- One of four rods that hold the two end plates of a motor-driven syringe pump apart.
- The rods stand at the corners of a 47.14 mm square. Each plate is drawn onto the rod's end by an M5 screw that reaches 10 mm past the plate.
- Between the plates runs a bronze drive nut, 26 mm high. It needs 60 mm of stroke and 2 mm spare at each end.
- The nut slides on two diagonally opposite rods, in 8.2 mm bores, and is kept from turning by them. The motor gives 400 N mm at full speed.
- Pumping pushes the plates apart with 640 N, shared by the four rods.
- Solvent may drip on them.
- Each machine has two pumps, so 8,000 rods a year.

The length follows from the nut: 26 + 60 + 2 x 2 = 90 mm between the plates. All four rods are alike, though only two guide the nut, so there's one part to make and none to mix up.

Bright-drawn 8 mm bar already has the size and surface to slide in the 8.2 mm bronze bores, so it is only sawn, faced and tapped. I take stainless 303 because it machines easily and won't rust under drips.

Each end has an M5 thread 12 mm deep, which leaves 2 mm beyond the screw's tip. The weakest section is round that thread: 640 / 4 = 160 N over 30.6 mm² gives 5 MPa. The nut's side force is 400 / 66.7 = 6 N on each guiding rod, so strength doesn't set the diameter; the guide bores do. Facing to an equal length matters more, since it keeps the plates parallel.

The model, in build123d:

```python
"""Tie rod."""

from math import radians, tan
from build123d import *

PITCH = {3: 0.5, 4: 0.7, 5: 0.8, 6: 1, 6.35: 0.907, 8: 1.25, 10: 1, 12: 1, 14: 1, 16: 1.5, 20: 1, 30: 1.5}
STROKE = 60
OVERRUN = 2
TIE_D = 8
NUT_H = 26
TIE_L = NUT_H + STROKE + 2 * OVERRUN
UP = (0, 0, 1)
RIGHT = (1, 0, 0)
AFT = (0, 1, 0)
CUT, HERE, FLIP = Mode.SUBTRACT, [Location()], Rot(180, 0, 0)


def at(x, y, z, way=UP):
    """A place whose z axis points along way."""
    return Plane((x, y, z), x_dir=AFT if way[0] else RIGHT, z_dir=way).location


def on(frames, places):
    return [frame * place for frame in frames for place in places]


def behind(places, depth):
    return on(places, [Pos(0, 0, -depth) * FLIP])


def boss(places, d, z0, z1, mode=Mode.ADD):
    with Locations(*on(places, [Pos(0, 0, (z0 + z1) / 2)])):
        Cylinder(d / 2, abs(z1 - z0), mode=mode)


def drill(places, d, depth, point=False):
    boss(places, d, -depth, 0, CUT)
    if point:
        with Locations(*behind(places, depth)):
            Cone(d / 2, 0, d / 2 / tan(radians(70)), align=(Align.CENTER, Align.CENTER, Align.MIN), mode=CUT)


def tap(places, d, depth):
    """A blind thread over its pilot hole."""
    drill(places, d, depth)
    drill(places, d - PITCH[d], depth + 3 * PITCH[d], point=True)


with BuildPart() as part:
    boss(HERE, TIE_D, 0, TIE_L)
    tap([at(0, 0, TIE_L), FLIP], 5, 12)

result = part.part
```
